Inside a gripper's turning hub, a shaft brings 0.1 N m from a belt pulley above down to three planet gears below. Taking z = 0 at the underside of the brass hub, it runs in the hub's 5.1 mm bore up to z = 17.1; the pulley, bored for a 5 mm shaft with a flat 4.5 mm across, sits from z = 17.2 to 25 under a 0.3 mm push-on ring. The planets have 12 teeth, module 0.5, stand on a 6.75 mm radius from z = -7 to -3.2, and leave nothing free below z = -7.15, while a plate between z = -3 and 0 has a 9 mm hole for the shaft; yearly need is 4,000.

The planets' radius fixes 15 teeth: 2 × 6.75 / 0.5 - 12. Their root circle is 6.25 mm, so a separate pinion on a 5 mm shaft would have a wall of only 0.6 mm. I therefore turn shaft and pinion from one bar of 303 stainless, which runs well in brass, and hob the teeth. At 0.1 N m the teeth share 27 N; if one planet took it all, the root would see about 49 MPa over the 3.8 mm of mesh. The toothed head is 8.5 mm across, passes the 9 mm hole and runs up to z = -0.1, where its shoulder meets the hub and stops the shaft from rising. The flat starts at z = 17.2, and the shaft ends at 26.4, 1.1 mm above the ring.

The model, in CadQuery:

```python
"""Sun shaft. z = 0 is the hub's underside; TOP_PULLEY_Z, ARM_TOP and GEAR_LOW are heights in the machine, where that underside lies at ARM_TOP."""

import math
import cadquery as cq

STUB_D = 5
STUB_FLAT = 4.5
PULLEY_L = 7.8
MODULE = 0.5
BACKLASH = 0.08
TOP_PULLEY_Z = 161
ARM_TOP = 136
SUN_TEETH = 15
GEAR_LOW = 129
THETA_HUB_TOP = TOP_PULLEY_Z - PULLEY_L - 0.1 - ARM_TOP
SHAFT_END = TOP_PULLEY_Z + 1.4 - ARM_TOP
FLAT_FROM = THETA_HUB_TOP + 0.1


def polar(r, angle):
    return r * math.cos(math.radians(angle)), r * math.sin(math.radians(angle))


def gear(start, end, teeth, backlash=BACKLASH, addendum=1, dedendum=1.25):
    """Involute teeth of 20 degrees, from start to end along z; one stands on +x."""
    pitch, pressure = teeth * MODULE / 2, math.radians(20)
    base, tip, root = pitch * math.cos(pressure), pitch + addendum * MODULE, pitch - dedendum * MODULE

    def involute(a):
        return math.tan(a) - a

    def half(r):
        return math.degrees(
            (math.pi * MODULE / 2 - backlash) / (2 * pitch)
            + involute(pressure)
            - involute(math.acos(min(base / r, 1)))
        )

    outline = cq.Workplane("XY", origin=(0, 0, start))
    for k in range(teeth):
        middle = k * 360 / teeth
        rise, fall = (
            [polar(r, middle + side * half(r)) for r in (root, base, (base + tip) / 2, tip)]
            for side in (-1, 1)
        )
        outline = outline.lineTo(*rise[0]) if k else outline.moveTo(*rise[0])
        outline = (
            outline.lineTo(*rise[1])
            .threePointArc(rise[2], rise[3])
            .lineTo(*fall[3])
            .threePointArc(fall[2], fall[1])
            .lineTo(*fall[0])
        )
    return outline.close().extrude(end - start)


low = GEAR_LOW - ARM_TOP
gear_r = (SUN_TEETH + 2) * MODULE / 2
shaft_r = STUB_D / 2
edge = 0.2

result = (
    cq.Workplane("XZ")
    .polyline([
        (0, low),
        (gear_r - edge, low),
        (gear_r, low + edge),
        (gear_r, -0.1),
        (shaft_r, -0.1),
        (shaft_r, SHAFT_END - edge),
        (shaft_r - edge, SHAFT_END),
        (0, SHAFT_END),
    ])
    .close()
    .revolve(360, (0, 0), (0, 1))
    .intersect(gear(-10, 30, SUN_TEETH, addendum=1.02))
    .cut(
        cq.Workplane("XY", origin=(STUB_FLAT - STUB_D / 2, 0, FLAT_FROM))
        .box(STUB_D, 2 * STUB_D, 30 - FLAT_FROM, centered=(False, True, False))
    )
)
```
